Datum: the pivot axis, which runs fore and aft. Heights are above it; depths are in front of the middle needle.

- Swings three loopers from side to side under the needles of a sewing machine, 13° either way, up to 4,500 times a minute.
- Pivot: a bronze bushing, 12 mm outside and 18 mm long, from 12.06 to 30.06 mm depth. Both its end faces must stand proud, to take the end thrust.
- Drive: a ball joint on an M5 screw, 27 mm up, against a face at 28.1 mm depth. Allow 150 N sideways.
- Loopers: round shanks, 2.96 mm in diameter and 8 mm long. From left to right they stand at -4.8, 0 and 4.8 mm across and -4, 0 and 4 mm depth, their lower ends 30, 30.7 and 31.4 mm up. Each is set and locked separately from the side.
- Room: a moving strap behind allows nothing beyond -8 mm depth. A bearing block fills the space behind 12 mm depth, up to 9 mm height.
- 300 a year.

Most of the load is this part's own inertia, so it is 7075 aluminium, about a third of the density of steel. It is milled from a block, as its head overhangs the body and a flat plate won't do.

The body is 16 mm deep, from 12.1 to 28.1 mm. It clears the bearing block by 0.1 mm, and the 18 mm bushing stands 0.04 mm proud of it behind and about 2 mm in front. The bushing is pressed into a reamed 12 mm bore. Only the top 10 mm reaches back over the block, to -7 mm, so the long overhang adds little weight.

The top lies 38 mm above the pivot. The three 3 mm holes are 8, 7.3 and 6.6 mm deep, so their floors give the loopers their stepped heights without shims. An M3 set screw locks each shank. Two enter from the left and one from the right, each on its own line, so that none crosses another looper's hole.

A drilling jig keeps the three holes true to the pivot.

CAD program (OpenSCAD, mm):

```openscad
// Looper rocker.
// Its origin lies on its pivot under the needles; y points up and z toward the front.

$fn = 96;

PLAY = 0.04;
ROCKER_BALL = 27;
ROCKER_TOP = 38;
ROCKER_FRONT = -28.1;
ROCKER_BACK = -12.1;
ROCKER_WIDTH = 16;
LOOPER_D = 3;
GAUGE = 4.8;
STAGGER = 4;
NEEDLES = [for (k = [-1:1]) [k * GAUGE, -k * STAGGER]];
LOOPER_SHANK = 8;
LOOPER_RISE = 0.7;  // each looper stands so much higher than its left neighbour, as the rocker leans when they take their loops
PITCH = [[3, 0.5], [4, 0.7], [5, 0.8], [6, 1], [8, 1.25], [12, 1], [14, 1], [16, 1.5], [20, 1]];
eps = 0.5;

// The cutter of a plain hole down from the origin, which starts a little outside the piece.
module ream(d, depth) {
    translate([0, 0, -depth])
        cylinder(d = d, h = depth + eps);
}

// The cutters of a threaded hole and its deeper core.
module tap(d, depth) {
    pitch = lookup(d, PITCH);
    ream(d, depth);
    ream(d - pitch, depth + 2 * pitch);
}

// A set screw's hole, which enters at reach from the centre of a shaft.
module set_hole(centre, way, shaft, reach, size = 4) {
    tip = reach - shaft / 2;
    translate(centre + [way * reach, 0, 0])
        rotate([0, way * 90, 0])
            tap(size, tip + 3 * lookup(size, PITCH));
}

module head() {
    translate([0, 0, -7])
        linear_extrude(7 - ROCKER_BACK + eps)
            hull()
                for (x = [-9, 9], y = [ROCKER_TOP - 9, ROCKER_TOP - 1])
                    translate([x, y]) circle(r = 1);
}

module rocker() {
    foot_r = 8.5;
    lean = atan2(1, ROCKER_TOP - 12 + 9);  // of the sides, which widen from 9 to 10
    foot_x = 9 - foot_r * tan((90 - lean) / 2);

    translate([0, 0, -ROCKER_BACK])
        linear_extrude(ROCKER_WIDTH)
            hull() {
                for (side = [-1, 1]) {
                    translate([side * foot_x, foot_r - 9]) circle(r = foot_r);
                    translate([side * 9, ROCKER_TOP - 1]) circle(r = 1);
                }
                polygon([[-10, ROCKER_TOP - 12], [10, ROCKER_TOP - 12], [10, ROCKER_TOP - 1], [-10, ROCKER_TOP - 1]]);
            }
}

module looper_rocker() {
    difference() {
        union() {
            rocker();
            head();
        }

        translate([0, 0, -ROCKER_FRONT]) ream(12, 18);
        translate([0, ROCKER_BALL, -ROCKER_FRONT]) tap(5, 8);
        for (k = [0:len(NEEDLES) - 1])
            translate([NEEDLES[k][0], ROCKER_TOP, -NEEDLES[k][1]])
                rotate([-90, 0, 0])
                    ream(LOOPER_D, LOOPER_SHANK - k * LOOPER_RISE);
        for (n = NEEDLES)
            set_hole([n[0], ROCKER_TOP - 3.5, -n[1]], n[0] > 0 ? 1 : -1, LOOPER_D - PLAY, 10 - abs(n[0]), 3);
    }
}

looper_rocker();
```
